The first stage of a remote's telescopic phone holder slides 20 mm out of the case and carries the rest. Measure from a fixed 3 mm post on the centre line, y outward, z from the channel's floor. The channel is 25.6 mm wide; tabs at y = -1.5 to 4.5 and 12.5 to 18.5 stand in 1.2 mm from its sides, 1.25 mm up. The case ends at y = -25.2 and 22.2. The next stage, of acetal and 19.1 mm wide over 1.1 mm flanges with walls 16.7 mm apart outside, must be held down and stopped after 36 mm. Its stop lugs are as wide as its flanges, 3.8 to 5 mm up, with front faces at y = -18.1 when shut. A 1.5 x 22 mm steel pin at y = -22.8, z = 4.45 takes about 10 N outward from two springs. The phone's back lies at z = 7.8. The phone's lower jaw is glued over this first stage's walls; it is 22.3 mm wide inside, has the inner face of its rear wall at y = -24.15, and shuts in the pin. 60,000 a year.

Four jobs meet here: sliding in the case, guiding the next stage, carrying the lower jaw and holding the springs' pin. One ABS channel does all four.

Its floor is 25.2 mm wide and 1.1 mm thick and runs under the case's tabs. A slot 3.2 mm wide rides on the post and ends the travel at 20 mm. Two walls 1.4 mm thick rise to the phone's back, and the lower jaw is glued over them.

Inside, each wall has a tab 14.9 mm long over the next stage's flange. The length matters: a pull high on the jaw tips the stage, and short guides would jam. At full travel only the last 7.5 mm of the flange is still under the tab, so there the stage also relies on the low friction of its acetal. A chamfer at the tab's rear leads the flange in, and a raised block at its front catches the stage's lug. Windows in the floor under the tabs let the mould form them without slides.

The pin lies on two low rests behind the walls. The springs pull it against the walls' rear ends, so the 10 N goes straight along them.

The model, in build123d:

```python
"""Clamp base. Here the post stands at y = 1.5, and the channel's floor lies at z = 18.3."""

from build123d import *

PLAY = 0.2
CHANNEL = dict(half=12.8, z=18.3)
STAGE = {"base": dict(half=12.6, wall=(9.7, 11.1), rear=-22.6, travel=20), "slide": dict(half=9.55, wall=(6.9, 8.35), rear=-22.6, travel=36), "tongue": dict(half=6.75, wall=(4.35, 5.55), rear=-20.4, travel=34.5)}
STAGE_FRONT, STAGE_FLOOR, STAGE_PLAY = 23.1, 1.1, 0.15
STAGE_TAB_Y = (6, 20.9)
TAB = 1.2
TAB_LEAD_IN = (0.8, 0.3)
LUG = dict(long=1.5, z=STAGE_FLOOR + TAB + 2 * STAGE_PLAY)  # it passes over the tab, to a stop on the tab's front end
STAGE_STOP_Y = STAGE_TAB_Y[1] - LUG["long"]
PHONE_Z = CHANNEL["z"] + 7.8
CLAMP_STOP, CLAMP_STOP_D = (0, 1.5), 3  # a post of the remote's back, in a slot of the base
CLAMP_PIN = dict(d=1.5, length=22, y=-21.3)  # the springs' hooks pass between it and the lower jaw's rear wall
CLAMP_SPRING = dict(wire=0.4, outer=4, coils=78, free=37.5, y0=CLAMP_PIN["y"] + CLAMP_PIN["d"] / 2, y1=19, post=2.2)
SPRING_Z = CHANNEL["z"] + 4.45


def plane(axis, at):
    """The sketch plane across an axis. Its points are (x, y), (y, z) or (x, z)."""
    return {"z": Plane.XY.offset(at), "x": Plane.YZ.offset(at), "y": Plane.XZ.offset(-at)}[axis]


def rect(x0, x1, y0, y1, r=0):
    return [(x0, y0, r), (x1, y0, r), (x1, y1, r), (x0, y1, r)]


def sense(points):
    """1 for an outline that runs anticlockwise, else -1."""
    return 1 if sum(a[0] * b[1] - a[1] * b[0] for a, b in zip(points, points[1:] + points[:1])) > 0 else -1


def outline(points, at=0, axis="z"):
    """A sketch through corners (u, v) or (u, v, radius)."""
    face = Face(Wire.make_polygon([p[:2] for p in points[::sense(points)]]))
    for p in (p for p in points if len(p) > 2 and p[2]):
        face = face.fillet_2d(p[2], [face.vertices().sort_by_distance((*p[:2], 0))[0]])
    return plane(axis, at).location * face


def prism(points, start, end, draft=0, axis="z"):
    """An outline extruded along an axis; with draft it narrows toward the end."""
    on = plane(axis, start)
    if on.z_dir.dot(Vector(1, 1, 1)) * (end - start) < 0:
        on, points = Plane(on.origin, on.x_dir, -on.z_dir), [(p[0], -p[1], *p[2:]) for p in points]
    with BuildPart() as part:
        extrude(outline(points), abs(end - start), dir=(0, 0, 1), taper=draft)
    return on.location * part.part.solid()


def box(x0, x1, y0, y1, z0, z1):
    return Solid.make_box(x1 - x0, y1 - y0, z1 - z0, Plane((x0, y0, z0)))


def mirrored(*shapes):
    """Shapes of the left side with their images on the right."""
    return [*shapes, *(s.mirror(Plane.YZ) for s in shapes)]


def cut(*shapes):
    add(list(shapes), mode=Mode.SUBTRACT)


def stage_z(name):
    """The underside of a stage."""
    return CHANNEL["z"] + 0.05 + list(STAGE).index(name) * (STAGE_FLOOR + 0.05)


def stage_tabs(name):
    """Those of the base or the slide, over the flanges of the next stage, each with a lead-in behind and a stop in front; and their windows."""
    wall, (y0, y1), (run, rise) = STAGE[name]["wall"][0], STAGE_TAB_Y, TAB_LEAD_IN
    z = stage_z(name) + 2 * STAGE_FLOOR + STAGE_PLAY
    top = z + 2 * TAB + PLAY
    side = [(y0, z + rise), (y0 + run, z), (y1, z), (y1, top), (STAGE_STOP_Y, top), (STAGE_STOP_Y, z + TAB), (y0, z + TAB)]
    return mirrored(prism(side, wall - TAB, wall + 0.5, axis="x")), mirrored(box(wall - TAB, wall + 0.05, y0, y1, z - 4, z + rise))


def stage_channel(name, top):
    """A floor with two flanges and two walls, whose rear ends bear on the springs' pin."""
    stage, z = STAGE[name], stage_z(name)
    lugs, windows = stage_tabs(name)
    with BuildPart() as part:
        add(prism(rect(-stage["half"], stage["half"], stage["rear"], STAGE_FRONT, 0.5), z, z + STAGE_FLOOR))
        add(mirrored(prism(rect(*stage["wall"], CLAMP_SPRING["y0"] - 0.04, STAGE_FRONT), z + 0.5, top, 0.6)))
        cut(*windows)
        add(lugs)
    return part.part


stage, z = STAGE["base"], stage_z("base")
with BuildPart() as part:
    add(stage_channel("base", PHONE_Z))
    add(mirrored(box(stage["wall"][0] + 0.1, stage["wall"][1] - 0.1, stage["rear"], CLAMP_SPRING["y0"] + 1, z + 0.5, SPRING_Z - CLAMP_PIN["d"] / 2)))
    with BuildSketch(Plane.XY.offset(z)):
        with Locations((CLAMP_STOP[0], CLAMP_STOP[1] - stage["travel"] / 2)):
            SlotCenterToCenter(stage["travel"] - PLAY, CLAMP_STOP_D + PLAY, rotation=90)
    extrude(amount=STAGE_FLOOR, mode=Mode.SUBTRACT)

result = part.part
```
